Behind the contact box of a moulded mains connector, three crimps and their cores must be fixed and insulated before the outer skin is moulded on. With distances taken back from the connector's face and from its middle, the box ends at 21.4 mm, the crimps (3.7 wide, 2.15 high) run from 22.6 to 27 at the centre and 7 to either side with undersides 5.9 and 1.9 down, and cores of 3.4 mm converge into a 9.3 mm PVC jacket that begins at 37.5. The finished grip is 25 mm wide and 19 high at 24 back and narrows to 20 by 15.3 (6.6 up, 8.7 down) at 35, the skin needs at least 1 mm all round, the cord may be pulled with 133 N, and 200,000 are made a year.

The filler has to bond to the jacket and to the skin that follows, so it is PVC, in a semi-rigid grade that holds the cores still during the next shot. It is insert moulded straight onto the crimped end.

It starts against the box's rear face and is 20.2 mm wide over the crimps, which leaves 1.1 mm or more beside the outer ones. It keeps that width to 29.5 mm and then narrows with the grip, to leave room for the skin. It takes up bulk that would sink in a single shot. It ends at 42.5 mm, so it holds 5 mm of jacket: if it took the whole pull alone, the bond would see 133 / (π x 9.3 x 5) = 0.9 MPa.

Vanes in the tool keep the crimps in place. They leave three windows, 6 x 1.4 mm, which the skin fills later. Sides and rear face have 1° of draft.

CAD program (FreeCAD, mm):

```python
"""C13 inner mould."""

from math import cos, radians, sin, tan

import FreeCAD as App
import Part
from FreeCAD import Vector

DRAFT = 1  # PVC mouldings, from their parting at z = 0
CORD_D = 9.3
CORE_D = 3.4
WIRE_D = 1.65  # 41 strands, 2.08 mm2, drawn solid
CORE_CIRCLE = 1.9  # radius on which the cores lie, pressed together
LAY = {"line": 120, "neutral": -120, "earth": 0}  # degrees from the earth core
BARE = 1.2  # between a terminal and its core's insulation
CORE_LEAD, CORE_BEND = 2.7, 5  # the cores' bends between terminal and jacket
NOSE_H = 15.8
C13_POLES = {"line": (7, 2), "neutral": (-7, 2), "earth": (0, -2)}
C13_END = 60
STRIP, BEND_R = 0.6, 1.2
CHANNEL_W, CHANNEL_H, CHANNEL_L = 3.7, 6.1, 4.5
NECK_H, NECK_L = 3.3, 2.6
RELIEF_H, RELIEF_L = 1.6, 1  # cut down to where the crimp's wings fold, to free them from the neck
CRIMP_H, CRIMP_L, CRIMP_R = 2.15, 4.4, 0.25  # squeezes the strands to 1.8 mm2
CONTACT_X, CONTACT_DROP = 14.5, 3.9  # channel behind the face and below the pin's axis
CRIMP_X = CHANNEL_L + NECK_L + RELIEF_L
CONTACT_END = CONTACT_X + CRIMP_X + CRIMP_L
REAR_WALL = 2.4
POCKET_END = CONTACT_X + CHANNEL_L
HOUSING_END = POCKET_END + REAR_WALL
WINDOW_L, WINDOW_W = 6, 1.4
C13_JACKET = 37.5  # where the jacket begins
C13_INNER = [(HOUSING_END - 0.2, 9.5, 5.4, -6.3, 1.5, 6.1), (23, 10.1, 5.4, -7.5, 2, 6), (29.5, 10.1, 4.5, -7.5, 2.5, 6),
             (C13_JACKET, 6.6, 5.8, -6.2, 5.3, 5.5), (40, 6, 5.9, -5.9, 5.6, 5.6), (42.5, 5.9, 5.9, -5.9, 5.6, 5.6)]
STUMP = 0.2
HOUSING_GATE = (HOUSING_END, C13_POLES["line"][0] / 2, 0, 1.5, 1.2)  # on the box's rear face, between two contacts
COVER_GATE = (HOUSING_END, 0, 0, 2, 1.2)


def both_sides(side):
    """An outline from the corners of its +y side, bottom first."""
    return [*side, *[(-y, z) for y, z in reversed(side)]]


def rounded_wire(points, radii, closed=False):
    """A wire through points, each corner rounded by its radius; 0 leaves it sharp."""
    curves = []
    first = last = None
    for i, (corner, radius) in enumerate(zip(points, radii)):
        start = end = corner
        arc = None
        if radius:
            back = (points[i - 1] - corner).normalize()
            ahead = (points[(i + 1) % len(points)] - corner).normalize()
            half_angle = back.getAngle(ahead) / 2
            reach = radius / tan(half_angle)
            start = corner + back * reach
            end = corner + ahead * reach
            middle = corner + (back + ahead).normalize() * (radius / sin(half_angle) - radius)
            arc = Part.Arc(start, middle, end)
        if last is None:
            first = start
        else:
            curves.append(Part.LineSegment(last, start))
        if arc:
            curves.append(arc)
        last = end
    if closed:
        curves.append(Part.LineSegment(last, first))
    return Part.Wire([curve.toShape() for curve in curves])


def grip_section(x, half, top, bottom, upper_r, lower_r):
    """A rounded section whose sides lean in from the parting."""
    lean = tan(radians(DRAFT))
    corners = both_sides([(half + bottom * lean, bottom), (half, 0), (half - top * lean, top)])
    radii = [lower_r, 0, upper_r, upper_r, 0, lower_r]
    return rounded_wire([Vector(x, y, z) for y, z in corners], radii, closed=True)


def end_draft(x, way):
    """The room behind (way 1) or before (way -1) a drafted end face at x."""
    lean = 15 * tan(radians(DRAFT))
    outline = [(x, 0), (x - lean, 15), (x + way * 5, 15), (x + way * 5, -15), (x - lean, -15), (x, 0)]
    wire = Part.makePolygon([Vector(px, -20, pz) for px, pz in outline])
    return Part.Face(wire).extrude(Vector(0, 40, 0))


def stump(x, y, z, width, depth):
    """The room that a trimmed gate takes."""
    return Part.makeBox(2 * STUMP, width, depth, Vector(x - STUMP, y - width / 2, z - depth / 2))


def long_edges(shape, z):
    """The edges along x at height z."""
    found = []
    for edge in shape.Edges:
        ends = [v.Point for v in edge.Vertexes]
        if len(ends) == 2 and all(abs(p.z - z) < 1e-6 for p in ends) and abs(ends[0].y - ends[1].y) < 1e-6:
            found.append(edge)
    return found


def u_bar(x, length, top, inset=0):
    """The contact's round-bottomed outline up to top; inset by the strip, it is the room inside."""
    width = CHANNEL_W - 2 * inset
    bar = Part.makeBox(length, width, 2 * CHANNEL_H, Vector(x, -width / 2, inset))
    bar = bar.makeFillet(BEND_R + STRIP - inset, long_edges(bar, inset))
    return bar.common(Part.makeBox(length, 2 * CHANNEL_W, 2 * top, Vector(x, -CHANNEL_W, -top)))


def lay_offset(pole):
    """Where a core lies in the cord, as (y, z); the earth core is down."""
    angle = radians(LAY[pole])
    return CORE_CIRCLE * sin(angle), -CORE_CIRCLE * cos(angle)


def make_core(pole):
    """A core's way from behind its terminal into the jacket."""
    y, z = C13_POLES[pole]
    z += CRIMP_H / 2 - CONTACT_DROP
    lay = lay_offset(pole)
    start = CONTACT_END + BARE
    points = [(start, y, z), (start + CORE_LEAD, y, z), (C13_JACKET - CORE_LEAD, *lay), (C13_END, *lay)]
    path = rounded_wire([Vector(*p) for p in points], [0, CORE_BEND, CORE_BEND, 0])
    profile = Part.Wire(Part.makeCircle(CORE_D / 2, Vector(*points[0]), Vector(1, 0, 0)))
    return path.makePipeShell([profile], True, False)


def make_contact():
    """The neck and the shut crimp, filled by its wire, with the bare wire behind it."""
    neck = u_bar(CHANNEL_L, NECK_L, NECK_H).cut(u_bar(CHANNEL_L, NECK_L, NECK_H, STRIP))
    relief_x = CRIMP_X - RELIEF_L
    relief = u_bar(relief_x, RELIEF_L, RELIEF_H).cut(u_bar(relief_x, RELIEF_L, RELIEF_H, STRIP))
    crimp = u_bar(CRIMP_X, CRIMP_L, CRIMP_H)
    crimp = crimp.makeFillet(CRIMP_R, long_edges(crimp, CRIMP_H))
    wire = Part.makeCylinder(WIRE_D / 2, BARE, Vector(CRIMP_X + CRIMP_L, 0, CRIMP_H / 2), Vector(1, 0, 0))
    return neck.fuse(relief).fuse(crimp).fuse(wire).removeSplitter()


def window_outline(y, z, length, width):
    """A level rectangle about the crimp's end."""
    corners = [(-1, -1), (1, -1), (1, 1), (-1, 1), (-1, -1)]
    return Part.makePolygon([Vector(CONTACT_END + i * length / 2, y + j * width / 2, z) for i, j in corners])


def crimp_window(y, z):
    """Left by the vane that holds a crimp in the first shot; the second shot fills it."""
    spread = 2 * NOSE_H * tan(radians(DRAFT))
    base = z - CONTACT_DROP + CRIMP_H / 2
    return Part.makeLoft(
        [
            window_outline(y, base, WINDOW_L, WINDOW_W),
            window_outline(y, base + NOSE_H, WINDOW_L + spread, WINDOW_W + spread),
        ],
        True,
        True,
    )


mould = Part.makeLoft([grip_section(*row) for row in C13_INNER], True, True)
mould = mould.cut(end_draft(C13_INNER[-1][0], 1))
mould = mould.cut(end_draft(HOUSING_END, -1))
mould = mould.cut(stump(*HOUSING_GATE))
mould = mould.cut(stump(*COVER_GATE))

for y, z in C13_POLES.values():
    mould = mould.cut(crimp_window(y, z))

contact = make_contact()
for pole, (y, z) in C13_POLES.items():
    mould = mould.cut(contact.translated(Vector(CONTACT_X, y, z - CONTACT_DROP)))
    mould = mould.cut(make_core(pole))

jacket = Part.makeCylinder(CORD_D / 2, C13_END - C13_JACKET, Vector(C13_JACKET, 0, 0), Vector(1, 0, 0))

result = mould.cut(jacket)
Part.show(result)
```
